A 75 g depth camera, 90 x 25 x 25 mm, must look forward and 45° down from the head of an indoor robot, and hold its aim over lift sills. Take the origin midway between two M4 screws, 36 mm apart across the robot, on the level face where this part is fixed: the middle of the camera's back lies 32 mm forward and 39 mm up, with two M3 threads 45 mm apart across the robot. Button housings limit the width to 130 mm, the space above ends 55 mm over the fixing face, and 2,000 robots a year need one each.

One strip of sheet can reach from a level seat to a tilted camera, so I laser-cut it and bend it twice: up 90 degrees behind the camera, then 45 degrees forward. The last face lies flat on the camera's back and sets the angle without adjustment.

The material is 2 mm mild steel. A jolt of 5 g on 75 g is 3.7 N; at 39 mm it bends a strip 59 mm wide by 144 N mm, about 4 MPa. Even if it acts along all 63 mm of strip from the foot's screws to the middle of the camera's back, this moment turns the aim by only 144 x 63 / (210,000 x 39) = 0.0011 rad, or 0.06 degrees. Stiffness is therefore ample, and a thicker sheet would only ask for larger bends. The width of 59 mm leaves 7 mm beyond the centres of the camera's screws and stays well inside the housings.

The foot has two 4.5 mm holes, the camera face two of 3.4 mm. Their play could turn the aim by up to about 0.8 degrees at the foot, so the camera is calibrated after fitting. Its screws enter from the open rear of the tilted face.

The part in build123d (millimetres):

```python
"""Camera bracket, drawn in its place on the robot: y points forward, and z is the height over the floor.

The brief's origin, between the M4 screws on the fixing face, lies at (0, 134, 873).
"""

from math import cos, radians, sin
from build123d import *

SIDES = (1, -1)
CAMERA_TILT = 45
SHEET = 2
PLATE = 3
BASE_T = 4
CHASSIS_Z = 80
CHASSIS_T = 8
CHASSIS_TOP = CHASSIS_Z + CHASSIS_T
PILLAR_L = 117
POST_L = 162
UPPER_POST_L = 329
BASE_DECK_Z = CHASSIS_TOP + PILLAR_L
BASE_TOP = BASE_DECK_Z + BASE_T
SHELF_Z = BASE_TOP + POST_L
SHELF_TOP = SHELF_Z + PLATE
CARGO_DECK_Z = SHELF_TOP + POST_L
CARGO_TOP = CARGO_DECK_Z + PLATE
TOP_DECK_Z = CARGO_TOP + UPPER_POST_L
HEAD_Z = TOP_DECK_Z + PLATE


def both(*points):
    """Each point and its mirror image across the robot."""
    return [(s * p[0], *p[1:]) for p in points for s in SIDES]


CLEAR = {3: 3.4, 3.5: 3.9, 4: 4.5, 5: 5.5, 6: 6.6}  # clearance holes
SENSOR_BRACKET_Y = (122, 170)
HEAD_SCREWS = both((18, 134))
CAMERA_PITCH = 45
CAMERA_BACK = (166, 912)
FAR = 600  # long enough to drill right through


def outline(plane, points, radius=0):
    with BuildSketch(plane) as sketch:
        with BuildLine():
            turn = sum(a[0] * b[1] - a[1] * b[0] for a, b in zip(points, [*points[1:], points[0]]))
            Polyline(points if turn > 0 else points[::-1], close=True)
        make_face()
        if radius:
            fillet(sketch.vertices(), radius)
    return sketch.sketch


def discs(plane, points, d):
    with BuildSketch(plane) as sketch:
        with Locations(*points):
            Circle(d / 2)
    return sketch.sketch


def drill(plane, points, d, depth=None):
    """Holes in the piece being built: through all, or to a depth below the plane."""
    extrude(discs(plane, points, d), -(depth or FAR), both=depth is None, mode=Mode.SUBTRACT)


def level(z):
    return Plane.XY.offset(z)


def bent(plane, points, t):
    """The section of a strip along a middle line, bent with an inside radius of one thickness."""
    line = [Vector(p) for p in points]
    ways = [(b - a).normalized() for a, b in zip(line, line[1:])]
    normals = [Vector(-w.Y, w.X) for w in (ways[0], *ways, ways[-1])]
    mitres = [(a + b) * (t / 2 / (1 + a.dot(b))) for a, b in zip(normals, normals[1:])]
    with BuildSketch(plane) as sketch:
        add(outline(Plane.XY, [tuple(p + m)[:2] for p, m in zip(line, mitres)] + [tuple(p - m)[:2] for p, m in zip(line, mitres)][::-1]))
        for p, m, a, b in zip(line[1:], mitres[1:], ways, ways[1:]):
            inward = m if a.cross(b).Z > 0 else -m
            fillet(sketch.vertices().sort_by_distance(p + inward)[0], t)
            fillet(sketch.vertices().sort_by_distance(p - inward)[0], 2 * t)
    return sketch.sketch


CAMERA_PLANE = Plane((0, *CAMERA_BACK), (1, 0, 0), (0, cos(radians(CAMERA_TILT)), -sin(radians(CAMERA_TILT))))

knee, tip = (tuple(CAMERA_PLANE.from_local_coords((0, v, -SHEET / 2)))[1:] for v in (16, -9))
z = HEAD_Z + 1.5 * SHEET
with BuildPart() as bracket:
    extrude(bent(Plane.YZ, [(SENSOR_BRACKET_Y[0] + 3, z), (knee[0], z), knee, tip], SHEET), CAMERA_PITCH / 2 + 7, both=True)
    drill(level(z), HEAD_SCREWS, CLEAR[4])
    drill(CAMERA_PLANE, both((CAMERA_PITCH / 2, 0)), CLEAR[3], SHEET)

result = bracket.part
```
